- For tool changes, a hand-operated index plunger bolts the ironworker's pull lever so that no pedal can trip a stroke. This part holds the plunger.
- Datum: the plunger's axis and the back face of the block that carries the part.
- Block: seen from the front, its face runs from 18 left to 37 right of the axis, and from 43 to 95 below it. M8 threads lie 55 and 83 below.
- Plunger: thread M16 × 1.5, 12 long; pin 8 across, stroke 8. Drawn, the pin ends level with the thread.
- Pull lever: its back lies 1 mm in front of the datum face. The pin must enter it by at least 6 mm, and leave it free when drawn.
- Clutch cover: 22.5 behind the datum face, with a 33 mm port for the knob.
- Load: take a 500 N stamp on the locked pedal, so 500 × 141/40 × 85/110 = 1,360 N down on the pin.
- Dusty workshop; 200 a year.

The plunger's reach sets the plate's thickness. At 12.7 mm, the 12 mm thread ends 0.7 mm short of the front face. Drawn, the pin therefore stands 1.7 mm off the lever. Let in, it enters by 8 − 1.7 = 6.3 mm.

The load acts 10.5 mm in front of the plate's middle. Even across the threaded hole, where 20 mm of width remains, bending is 1,360 × 10.5 / (20 × 12.7² / 6) = 27 N/mm². Mild steel S235 is ample.

- **Outline:** a plain rectangle, 36 × 113 mm with R5 corners. It starts level with the block's underside and ends 18 mm above the plunger's axis, which leaves 10 mm of steel round the thread.
- **Holes:** two of 9 mm for the M8 screws, and one tapped M16 × 1.5.

It is plasma cut, then drilled and tapped. It needs no bend, as block and plunger share one plane.

The part in FreeCAD (millimetres):

```python
"""Lock lug, drawn lying: x points right and y up, as seen from the machine's front.

The plunger's axis is at x = 165, y = 955. z = 0 is the lug's back; its front, at z = 12.7, lies on the block.
"""

import FreeCAD as App
import Part
from FreeCAD import Vector

T13 = 12.7
CLEAR = {4: 4.5, 5: 5.5, 6: 6.6, 8: 9, 10: 11, 12: 13.5, 16: 17.5, 20: 22}
LEVER_PIVOT = (275, 955)
CABLE_BLOCK_Z = (860, 912)
LOCK_AT = (165, LEVER_PIVOT[1])
LOCK_LUG_W = 36
LOCK_SCREWS = [(LOCK_AT[0], z) for z in (872, 900)]
PLUNGER_THREAD = (16, 1.5, 12)


def holes(points, diameter, z0, z1):
    return [Part.makeCylinder(diameter / 2, z1 - z0, Vector(x, y, z0)) for x, y in points]


(x, z), half = LOCK_AT, LOCK_LUG_W / 2
lug = Part.makeBox(LOCK_LUG_W, z + half - CABLE_BLOCK_Z[0], T13, Vector(x - half, CABLE_BLOCK_Z[0], 0))
lug = lug.makeFillet(5, [e for e in lug.Edges if e.BoundBox.ZLength > T13 / 2])
lug = lug.cut(holes(LOCK_SCREWS, CLEAR[8], 0, T13) + holes([LOCK_AT], PLUNGER_THREAD[0], 0, T13))

result = lug
Part.show(result)
```
